A handle tilts about a level axis between two blocks at the end of an armrest. Design the block on the rider's side. Datum: the tilt axis on the block's inner face; x forward along the arm, z up, depth into the block.

- Rail that carries it: aluminium tube 12.7 mm wide and 19.05 mm high, ending at x = −13, centred at z = 4, inner side flush with the datum face. It has pilot holes for 3.5 mm screws at x = −41 and −20.
- Bearing: 22 mm outside, 7 mm wide.
- A magnet on the shaft ends 8.5 mm deep. A 16 × 34 × 1.6 mm sensor board with a 1.2 mm high chip must face it at about 1 mm.
- A 10 mm stop pin, 30 mm from the axis, reaches 5 mm deep. It swings from 9 degrees behind straight down to 36 degrees ahead, and must stop there.
- Loads: up to 390 N down on the bearing; 675 N backward on the stop pin, twice that if this side touches first, and as much forward on the bearing.
- One a year, indoors.

One block has to combine a bearing seat, a sensor holder, a stop and a rail clamp. For a single piece, printing is the cheapest way to get all four. PLA is stiff, and indoors it stays cool. The block is printed on its outer face, so that the seat, rail groove and stop slot open upward. The seat is then bored to 21.98 mm for a press fit.

The thickness is 22 mm. Behind the 7 mm seat, a slot from 9 to 12.4 mm deep opens at the top for the sensor board, and leaves 1.1 mm between chip and magnet.

A groove with 0.2 mm of play above and below the rail takes the twisting, so the two screws only hold the block on. The stop slot is 6 mm deep; 675 N on 10 × 5 mm of pin is 13.5 MPa, or 27 MPa if this side touches first. A 3 mm hole behind the bearing lets the shaft be pushed out. It crosses the sensor board's slot, so the board must be drawn out first; fix it against the slot's outer wall with only a dab of silicone at the mouth.

CAD program (FreeCAD, mm):

```python
"""Inner gimbal block.

The tilt axis lies at x = 225, z = 67, and the inner face on y = 0; depth is drawn along +y and mirrored to -y at the end.
"""

import math
import FreeCAD as App
import Part
from FreeCAD import Vector

BAR_M = 12.7
CLEAR = {2.9: 3.2, 3: 3.4, 3.5: 3.9, 4: 4.5, 5: 5.5, 6: 6.6, 8: 9, 10: 11}
PRINTED_PILOT = {2.9: 2.5, 3.5: 3}
TIGHT = 0.02
BEARINGS = {"1201": (12, 32, 10, 18.2), "6001": (12, 28, 8, 17.1), "6002": (15, 32, 9, 20.4), "608": (8, 22, 7, 12.5), "626": (6, 19, 6, 10.2)}  # bore, outside, width, inner ring
ARM_RISE = 9
UPPER_RAIL = (70, 212)
UPPER_RAIL_Z = 71
UPPER_RAIL_H = 19.05
CHEEK_BLOCK = [(175, 48), (193, 27), (254, 27), (258, 34), (258, 88), (251, 95), (193, 95), (175, 86)]
CHEEK_T, CHEEK_BOLTS, WRIST = 22, (184, 205), (225, 67)
SENSOR_BOARD, SENSOR_SLOT = (16, 34, 1.6), (9, 12.4)
PITCH_RANGE = 45
PITCH_STOP_R = 30
PITCH_STOP_D = 10
PITCH_BEARING = "608"
LEFT = Vector(0, 1, 0)
RIGHT = Vector(0, -1, 0)


def seat_of(bearing):
    """Diameter and depth of a bearing's seat."""
    _, outside, width, _ = BEARINGS[bearing]
    return outside - TIGHT, width


def polar(r, angle):
    """The offset in x and z at an angle from +x towards +z."""
    return Vector(r * math.cos(math.radians(angle)), 0, r * math.sin(math.radians(angle)))


def drill(points, way, d, depth):
    return [Part.makeCylinder(d / 2, depth, Vector(*p), way) for p in points]


def block(x0, x1, y0, y1, z0, z1):
    return Part.makeBox(x1 - x0, y1 - y0, z1 - z0, Vector(x0, y0, z0))


def arc_slot(center, r, start, end, d):
    """The slot in which a pin at radius r runs from start to end, and stops there."""
    play = 0.2
    short = math.degrees(play / r)
    a0, a1 = start + short, end - short
    middle = (start + end) / 2
    half = d / 2 + play
    outer, inner = r + half, r - half
    arcs = [
        Part.Arc(center + polar(outer, a0), center + polar(outer, middle), center + polar(outer, a1)),
        Part.Arc(center + polar(outer, a1), center + polar(r, a1) + polar(half, a1 + 90), center + polar(inner, a1)),
        Part.Arc(center + polar(inner, a1), center + polar(inner, middle), center + polar(inner, a0)),
        Part.Arc(center + polar(inner, a0), center + polar(r, a0) + polar(half, a0 - 90), center + polar(outer, a0)),
    ]
    return Part.Face(Part.Wire([arc.toShape() for arc in arcs]))


UPPER_RAIL_LOW = UPPER_RAIL_Z - UPPER_RAIL_H / 2
hand = -1

outside, width = seat_of(PITCH_BEARING)
x, z = WRIST

profile = [Vector(u, 0, v) for u, v in CHEEK_BLOCK]
cheek = Part.Face(Part.makePolygon(profile + profile[:1])).extrude(LEFT * CHEEK_T)
cheek = cheek.makeFillet(4, [e for e in cheek.Edges if abs(e.CenterOfMass.y - CHEEK_T / 2) < 0.01])
cheek = cheek.makeChamfer(1.5, [e for e in cheek.Edges if abs(e.CenterOfMass.y - CHEEK_T) < 0.01])

cheek = cheek.cut(block(CHEEK_BLOCK[0][0] - 1, UPPER_RAIL[1] + 0.3, 0, BAR_M, UPPER_RAIL_LOW - 0.2, UPPER_RAIL_LOW + UPPER_RAIL_H + 0.2))
cheek = cheek.cut(drill([(x, 0, z)], LEFT, outside, width))
cheek = cheek.cut(drill([(x, 0, z)], LEFT, outside - 3, SENSOR_SLOT[0]))
cheek = cheek.cut(drill([(x, 0, z)], LEFT, PRINTED_PILOT[3.5], CHEEK_T))  # to push the shaft out, once the sensor board is drawn; a short screw closes it
cheek = cheek.cut(block(x - SENSOR_BOARD[0] / 2 - 0.2, x + SENSOR_BOARD[0] / 2 + 0.2, *SENSOR_SLOT, z - 8, z + 40))
cheek = cheek.cut(drill([(u, 0, UPPER_RAIL_Z) for u in CHEEK_BOLTS], LEFT, CLEAR[3.5], CHEEK_T))
cheek = cheek.cut(drill([(x, CHEEK_T, z), *[(u, CHEEK_T, UPPER_RAIL_Z) for u in CHEEK_BOLTS]], RIGHT, 7.2, 2))
cheek = cheek.cut(arc_slot(Vector(x, 0, z), PITCH_STOP_R, -90 - ARM_RISE, PITCH_RANGE - 90 - ARM_RISE, PITCH_STOP_D).extrude(LEFT * 6))
cheek = cheek.removeSplitter()
if hand < 0:
    cheek = cheek.mirror(Vector(0, 0, 0), Vector(0, 1, 0))

result = cheek
Part.show(result)
```
